A jointed arm support stands on a table clamp and must lift out of it by hand. This part joins the first link to the clamp. Heights are from the top of the upper bearing.

- Clamp: two ball bearings, 10 mm bore and 8 mm wide, at 0 to -8 and -20 to -28 mm. The housing is open below.
- Link: a 12.7 mm bore from +5.6 to +18.6 mm. Its end wall is 3 mm thick, with a 6.6 mm hole on the axis, reached from above.
- Between them a glued sleeve, 12.8 mm bore, stands on the bearing's inner ring and carries the link's weight.
- Load: 27 N m of tilting and 60 N downward.
- Indoors, with spills and wiping; the bearing end is bare whenever the arm is off.
- 200 a year.

The full 27 N m crosses the 10 mm section just above the upper bearing: 27 N m / 98 mm³ = 275 MPa. That rules out aluminium and soft stainless, so I turn the shank from 42CrMo4, then quench, temper and grind it.

The step up to 12.7 mm is the danger. A grinding groove 0.2 mm deep would raise the nominal stress to about 310 MPa and add a notch. I run the plug into the journal on a 4 mm radius instead, with no groove or shoulder. The sleeve hides the blend and takes the weight, so no shoulder is needed.

The plug is 29 mm long and passes 1 mm beyond the lower bearing. A 1 mm chamfer helps it find the bores. An M6 thread, 10 mm deep in the top, draws the shank against the end of the link's bore. The ground sizes of 9.965 and 12.665 mm leave room for 13 µm of electroless nickel, which gives 9.99 and 12.69 mm over the nickel. A coat of 5 µm is too thin to keep rust off a bare end among spills, because it has pores. The tapped hole is plugged in the bath: 13 µm on the flanks would take 0.05 mm off the thread's pitch diameter, and the screw could bind.

The model, in FreeCAD:

```python
"""Base shank. z = 0 lies in the clamp's top face, 3.6 above the top of the upper bearing.

The plug runs into the journal on a wide radius, with no groove or shoulder: about 330 MPa there under 27 N m, with a notch factor of 1.2.
"""

import math
import FreeCAD as App
import Part
from FreeCAD import Vector

EDGE = 0.5  # chamfer on handled edges
SLIP = 0.035  # both ground sizes lie so far under their bores, before the nickel
PITCH = {2.5: 0.45, 3: 0.5, 4: 0.7, 5: 0.8, 6: 1, 8: 1.25, 13: 2}
BASE_BEARING = (10, 26, 8)  # 6000: bore, outside, width
LINK_BEARING = (12.7, 17.46, 7.94)  # only the first is used here: the link's bore
SOCKET_TOP = 3.6
LINK_RISE = 20
LINK_H = 16
LINK_SCREW = 6
PIN_SEAT = 11  # top of the link's bore, above the link's underside
PIN_TAP = 10
PIN_DRILL = 13
SHANK_L = 29  # the plug, 10 g6 over its nickel, which lifts out of the clamp's bearings
SHANK_BLEND = 4


def tan(degrees):
    return math.tan(math.radians(degrees))


def turned(wire):
    """A solid of revolution about z from its closed outline in the XZ plane."""
    return Part.Face(wire).revolve(Vector(0, 0, 0), Vector(0, 0, 1), 360)


def blind_tap(d, thread, drill):
    """The room of a blind tapped hole that goes down from z = 0."""
    core = d - PITCH[d]
    outline = [(0, 0), (d, 0), (d, -thread), (core, -thread), (core, -drill), (0, -drill - core / 2 * tan(20)), (0, 0)]
    return turned(Part.makePolygon([Vector(x / 2, 0, z) for x, z in outline]))


SHANK_PLUG, SHANK_JOURNAL, SHANK_TOP = BASE_BEARING[0] - SLIP, LINK_BEARING[0] - SLIP, LINK_RISE - LINK_H + PIN_SEAT  # both sizes leave room for 13 µm of electroless nickel
SHANK_BLEND_ANGLE = math.degrees(math.acos(1 - (SHANK_JOURNAL - SHANK_PLUG) / 2 / SHANK_BLEND))


def blend_point(angle):
    """A point on the blend, at an angle up from its tangent point on the plug."""
    a = math.radians(angle)
    return Vector(SHANK_PLUG / 2 + SHANK_BLEND * (1 - math.cos(a)), 0, -SOCKET_TOP + SHANK_BLEND * math.sin(a))


foot = -SOCKET_TOP - SHANK_L
blend_start = blend_point(0)
blend_end = blend_point(SHANK_BLEND_ANGLE)
blend = Part.Arc(blend_start, blend_point(SHANK_BLEND_ANGLE / 2), blend_end).toShape()
outline = Part.makePolygon([
    blend_end,
    Vector(SHANK_JOURNAL / 2, 0, SHANK_TOP - EDGE),
    Vector(SHANK_JOURNAL / 2 - EDGE, 0, SHANK_TOP),
    Vector(0, 0, SHANK_TOP),
    Vector(0, 0, foot),
    Vector(SHANK_PLUG / 2 - 2 * EDGE, 0, foot),
    Vector(SHANK_PLUG / 2, 0, foot + 2 * EDGE),
    blend_start,
])
shank = turned(Part.Wire([blend] + outline.Edges))

tap = blind_tap(LINK_SCREW, PIN_TAP, PIN_DRILL)
tap.translate(Vector(0, 0, SHANK_TOP))

result = shank.cut(tap)
Part.show(result)
```
